Four round urethane cords, 8 mm thick, run down on to a smooth roller at a robot's nose. Nothing on the roller keeps them apart; this part must.

- It lies flat on a bar 8 mm deep and 16 mm high. Datum: the bar's middle line and the robot's centre plane.
- The bar has two M4 threads on its middle line, 44 mm either side of centre.
- The cords belong 22 and 66 mm either side of centre. At the part's height their middles are 16 mm behind the datum line, and they lean back by about 16°.
- They run at 2.2 m/s, and are pushed lightly sideways when a ball comes in off centre.
- The cords are fitted after this part, and must come out again without removing it.
- One a year, indoors.

A cord wanders on a smooth roller according to where it runs on, so it is guided about 55 mm before it gets there. Flat 6061-T6 sheet, 3 mm thick and cut by laser, needs no bending.

The plate is 190 × 45 mm. Its four slots are open at the back, so a cord can be laid in or taken out while the plate stays on. Each slot is 12 mm wide, 2 mm more than the cord on either side: a cord in its lane does not rub. The slots are 24 mm deep and end 5 mm behind the screw line. The leaning cord's front side is about 12 mm behind it, so it stays clear of the slot's floor.

The 4.5 mm screw holes lie midway between two slots, where the metal is 32 mm wide. The cut edges are tumbled, since they touch urethane.

The part in FreeCAD (millimetres):

```python
"""Cord comb. Keeps the front cords in their lanes."""

import FreeCAD as App
import Part
from FreeCAD import Vector

SIDES = (-1, 1)
SHEET = 3
CLEAR = {3: 3.4, 4: 4.5, 5: 5.5, 6: 6.6}
RAIL = 25
WHEEL_X = 237
SEAT = 87.5
END_X = WHEEL_X + SEAT
HALF_LENGTH = END_X + RAIL / 2
CORD_D = 8
CORD_Y = (-66, -22, 22, 66)
BAR = (8, 16)
COMB_X, COMB_W, COMB_SCREW = (-357, -312), 190, 44


def discs(d, spots):
    """Round holes through the sheet."""
    return [Part.makeCylinder(d / 2, SHEET, Vector(x, y, 0)) for x, y in spots]


def comb(back, tips, slot, screw):
    """About its row of screws; the slots are open at the tips."""
    plate = Part.makeBox(tips - back, COMB_W, SHEET, Vector(back, -COMB_W / 2, 0))
    corners = [e for e in plate.Edges if abs(e.CenterOfMass.z - SHEET / 2) < 1e-6]
    plate = plate.makeFillet(3, corners)

    cuts = discs(CLEAR[screw], [(0, s * COMB_SCREW) for s in SIDES])
    r = (CORD_D + 4) / 2
    for y in CORD_Y:
        top = Vector(tips - slot, y + r, 0)
        bottom = Vector(tips - slot, y - r, 0)
        end = Part.Arc(top, Vector(tips - slot - r, y, 0), bottom).toShape()
        sides = Part.makePolygon([
            bottom,
            Vector(tips + slot, y - r, 0),
            Vector(tips + slot, y + r, 0),
            top,
        ])
        profile = Part.Face(Part.Wire([end] + sides.Edges))
        cuts.append(profile.extrude(Vector(0, 0, SHEET)))
    return plate.cut(cuts)


result = comb(*(x + HALF_LENGTH + BAR[0] / 2 for x in COMB_X), 18, 4)
Part.show(result)
```
